- Covers the air inlet of a fan module in a network switch. It keeps fingers out and closes the electrical shield, while 18 l/s passes through.
- Datum: the fan's axis. The screen is clamped flat between a plastic duct in front and a sprung metal contact frame behind, which it must touch all round.
- The contact frame's springs begin to curve forward 39.3 mm from the axis on all four sides; stay inside that.
- Four M3 screws pass on a 71.5 mm square.
- Lugs of 1.1 x 1.2 mm pass through at 37.1 mm from the axis on each side, 19.5 mm either way. The short size points to the axis. Of these eight places, the lower one on the right, seen from the front, has no lug; it is a key for other parts.
- No hole longer than 10 mm.
- Indoor air, no paint on the contact faces, 50,000 a year.

Shielding needs bare metal that stays conductive, so the screen is 0.4 mm stainless 430, which needs no plating on its cut edges. A progressive die pierces the holes in three stations and blanks the outline.

The plate is 78.6 mm square, right up to where the springs begin to curve, so it bears on the contact frame all round.

Hexagons pack with even webs. They are 3 mm across flats at a pitch of 3.6 mm, which leaves (3 / 3.6)² = 69% open. The webs are 0.6 mm, 1.5 times the thickness, so the punches leave them flat. Each hole is 3.5 mm across its corners, far below the shield's limit and too small for a finger.

The lugs get openings with 0.2 mm of play all round, and hexagons that would run into them are left out. The screw holes are 3.4 mm.

CAD program (FreeCAD, mm):

```python
"""Screen."""

from math import cos, hypot, radians, sin, sqrt

import FreeCAD as App
import Part
from FreeCAD import Vector

HOLE_PITCH = 71.5
SCREEN_T = 0.4
SCREW_HOLE = 3.4
PLATE = 39.3
PLATE_R = 2.5
HEX, HEX_PITCH, FIELD, FIELD_R = 3, 3.6, 72.4, 13
LUG_AT = (37.1, 19.5)
LUG = (1.1, 1.2)
LUG_PLAY = 0.2


def lug_places():
    """Two places on each side. All eight get an opening, also the one without a lug, so the screen fits any way round."""
    return [App.Placement(Vector(0, 0, 0), App.Rotation(Vector(0, 0, 1), 90 * k))
            * App.Placement(Vector(LUG_AT[0], way * LUG_AT[1], 0), App.Rotation())
            for k in range(4) for way in (-1, 1)]


def vent_places():
    """Staggered columns of holes, inside a rounded square and clear of the lugs."""
    step, flat = HEX_PITCH * sqrt(3) / 2, FIELD / 2 - FIELD_R
    grid = [(i * step, (j + i % 2 / 2) * HEX_PITCH) for i in range(-11, 12) for j in range(-11, 11)]
    lugs = [lug.Base for lug in lug_places()]
    return [(x, y) for x, y in grid if hypot(max(abs(x) - flat, 0), max(abs(y) - flat, 0)) <= FIELD_R
            and all(hypot(lug.x - x, lug.y - y) > HEX + LUG_PLAY for lug in lugs)]


def make_screen():
    """The inlet's guard and shield. z = 0 is the face on the contact frame, which earths it."""
    plate = Part.makeBox(2 * PLATE, 2 * PLATE, SCREEN_T, Vector(-PLATE, -PLATE, 0))
    corners = [e for e in plate.Edges if abs(e.tangentAt(e.FirstParameter).z) > 0.9]
    plate = plate.makeFillet(PLATE_R, corners)

    holes = [Part.makeCylinder(SCREW_HOLE / 2, SCREEN_T, Vector(x, y, 0))
             for x in (-HOLE_PITCH / 2, HOLE_PITCH / 2) for y in (-HOLE_PITCH / 2, HOLE_PITCH / 2)]

    length, width = LUG[0] + 2 * LUG_PLAY, LUG[1] + 2 * LUG_PLAY
    opening = Part.makeBox(length, width, SCREEN_T, Vector(-length / 2, -width / 2, 0))
    holes += [opening.transformed(place.toMatrix()) for place in lug_places()]

    radius = HEX / sqrt(3)  # HEX is across the flats
    points = [Vector(radius * cos(radians(a)), radius * sin(radians(a)), 0) for a in range(0, 360, 60)]
    vent = Part.Face(Part.makePolygon(points + points[:1])).extrude(Vector(0, 0, SCREEN_T))
    holes += [vent.translated(Vector(x, y, 0)) for x, y in vent_places()]

    return plate.cut(holes)


result = make_screen()
Part.show(result)
```
